We need a cover that stops clips on a vibratory track climbing over each other, and that an operator can take off without tools to clear a jam.

A clip is 17 mm high and 4.5 thick, and may arrive from the bowl hopping 3 mm high. Take x from the track's entry end, y from the running bar's centre and z from the surface the clips stand on. The channel lies between y = -3 and 2. The cover rests on a guide top at z = 18, from y = 2 to 12 and x = 0 to 652, broken at x = 102 to 140 and 473 to 511. M5 threads stand in it at y = 7, x = 19, 75, 187, 299, 411, 523 and 635. Four hand knobs use those at 187, 411, 523 and 635, at about 0.5 Nm each.

Keep clear of the gripper beyond x = 678. The track swings 0.2 mm each way, 100 times a second. Yearly need: 400.

A flat strip is enough, because the guide already sets the height: 18 mm over a 17 mm clip. I laser-cut it from 4 mm stainless 304, 663 x 14 mm. It reaches 4 mm across the 5 mm channel, and a 4.5 mm clip cannot pass the 1 mm left open.

The underside is ground away over the first 10 mm, rising 2.5 mm at the tip. A hopping clip then meets a ramp, with 20.5 mm of height at the mouth.

Each knob clamps with about 0.5 Nm / (0.2 x 5 mm) = 500 N. Four give 0.15 x 2,000 = 300 N of friction, against 0.28 kg x 0.2 mm x (628/s)² = 22 N from the stroke.

All seven holes are slots, which let the cover be drawn back 2 mm. The 187 mm before the first knob could lift and resonate at 0.56 √(EI/m)/L², about 91 Hz; if it rattles on test, a knob goes nearer. The outer edge has a 46 x 4 mm notch.

The model, in CadQuery:

```python
"""Cover rail. x and y are the track's; z = 0 is the underside, 18 mm above the surface the clips stand on."""

import cadquery as cq

CLEAR = {4: 4.5, 5: 5.5, 6: 6.6}
BAR = 12
LEAD_L = 10
HIGH_T = 10
HIGH_REBATE = 4
HIGH_FACE = BAR / 2 - HIGH_REBATE + HIGH_T
GUIDE_PITCH = 56
COVER_L, COVER_W, COVER_T, COVER_LEAD_IN, COVER_PLAY = 663, 14, 4, 2.5, 2
COVER_NOTCH_X, COVER_NOTCH_L, COVER_NOTCH_DEPTH, COVER_NOTCH_R = 474, 46, 4, 3
COVER_HOLES = [19 + GUIDE_PITCH * i for i in (0, 1, 3, 5, 7, 9, 11)]
KNOB_Y = HIGH_FACE - HIGH_T / 2


def cover_blank():
    notch = (
        cq.Workplane("XY", origin=(COVER_NOTCH_X, HIGH_FACE, 0))
        .rect(COVER_NOTCH_L, 2 * COVER_NOTCH_DEPTH)
        .extrude(COVER_T)
        .edges("|Z")
        .fillet(COVER_NOTCH_R)
    )
    slots = (
        cq.Workplane("XY")
        .pushPoints([(x, KNOB_Y - COVER_PLAY / 2) for x in COVER_HOLES])
        .slot2D(COVER_PLAY + CLEAR[5], CLEAR[5], 90)
        .extrude(COVER_T)
    )
    return (
        cq.Workplane("XY", origin=(0, HIGH_FACE - COVER_W, 0))
        .box(COVER_L, COVER_W, COVER_T, centered=False)
        .cut(notch)
        .cut(slots)
    )


lead_in = (
    cq.Workplane("XZ")
    .polyline([(0, 0), (LEAD_L, 0), (0, COVER_LEAD_IN)])
    .close()
    .extrude(COVER_W, both=True)
)

result = cover_blank().cut(lead_in)
```
